Upright of a wheeled conveyor stand, used indoors; 20,000 a year. Heights are from its lower end.

- A 35 mm square leg slides inside, with a 0.25 mm scale on one face and 0.06 mm of paint all round. Its top rises to 435 mm.
- A plug 13 mm deep closes the upper end.
- On the face toward the bed: a roller bracket from 400 to 450 mm, a guide plate from 210 to 306 mm, and a hollow crossbar, 40 wide × 30 high, centred at 195.3 mm. The upright closes the crossbar's end.
- An M8 weld nut with a 10.4 mm pilot sits on the same face at 65 mm. Its screw pushes the sliding leg outward with 1,900 N.
- The upright carries 350 N down.

The sliding leg's top and the plug add up to 448 mm, so I cut the tube at 450. A 40 mm square tube with a 1.5 mm wall has a 37 mm bore. Coats on both tubes and the scale leave about 1.5 mm of play, room for the weld seam inside. The 350 N load is only 1.6 MPa on about 225 mm², so S235 is enough, and it welds well.

The tube is sawn square and drilled through one wall only, the one toward the bed. A 10.5 mm hole at 65 mm locates the weld nut's pilot. A 5 mm hole at 195.3 mm opens into the crossbar, which would otherwise be a sealed hollow during welding. Bracket, guide plate and bar are MIG-welded on, then the stand is powder-coated with the thread masked.

CAD program (CadQuery, mm):

```python
"""Outer leg."""

from math import sqrt
import cadquery as cq

LEG_TOP = 700  # above the floor, as set
LEG, LEG_LENGTH, TUBE_R = 40, 450, 3
WALL = 1.5
BAR_H = 30
VENT = 5  # vents the crossbar for welding
KNOB_UP = 65
AXIS_DOWN = 11  # roller axes below the leg's top
SLOT_PLATE_H = 96
LINK_LENGTH = 222
PITCH_OPEN, PITCH_SHUT = 169, 45  # the slots' ends stop the bed; shut, its rollers are 13 apart, and 7 with the play taken up
KNOB_HOLE = 10.5
LEG_Z = LEG_TOP - LEG_LENGTH
AXIS_Z = LEG_TOP - AXIS_DOWN
DROP_OPEN, DROP_SHUT = (sqrt(LINK_LENGTH**2 - p**2) for p in (PITCH_OPEN, PITCH_SHUT))
SLOT_Z = AXIS_Z - (DROP_SHUT + DROP_OPEN) / 2
BAR_Z = SLOT_Z - (SLOT_PLATE_H + BAR_H) / 2


def tube(w, h, wall, length):
    outer = cq.Workplane("XY").rect(w, h).extrude(length).edges("|Z").fillet(TUBE_R)
    inner = (
        cq.Workplane("XY")
        .rect(w - 2 * wall, h - 2 * wall)
        .extrude(length)
        .edges("|Z")
        .fillet(TUBE_R - wall)
    )
    return outer.cut(inner)


holes = (
    cq.Workplane("XZ")
    .moveTo(0, KNOB_UP)
    .circle(KNOB_HOLE / 2)
    .moveTo(0, BAR_Z - LEG_Z)
    .circle(VENT / 2)
    .extrude(LEG)
)
leg = tube(LEG, LEG, WALL, LEG_LENGTH).cut(holes)

result = leg
```
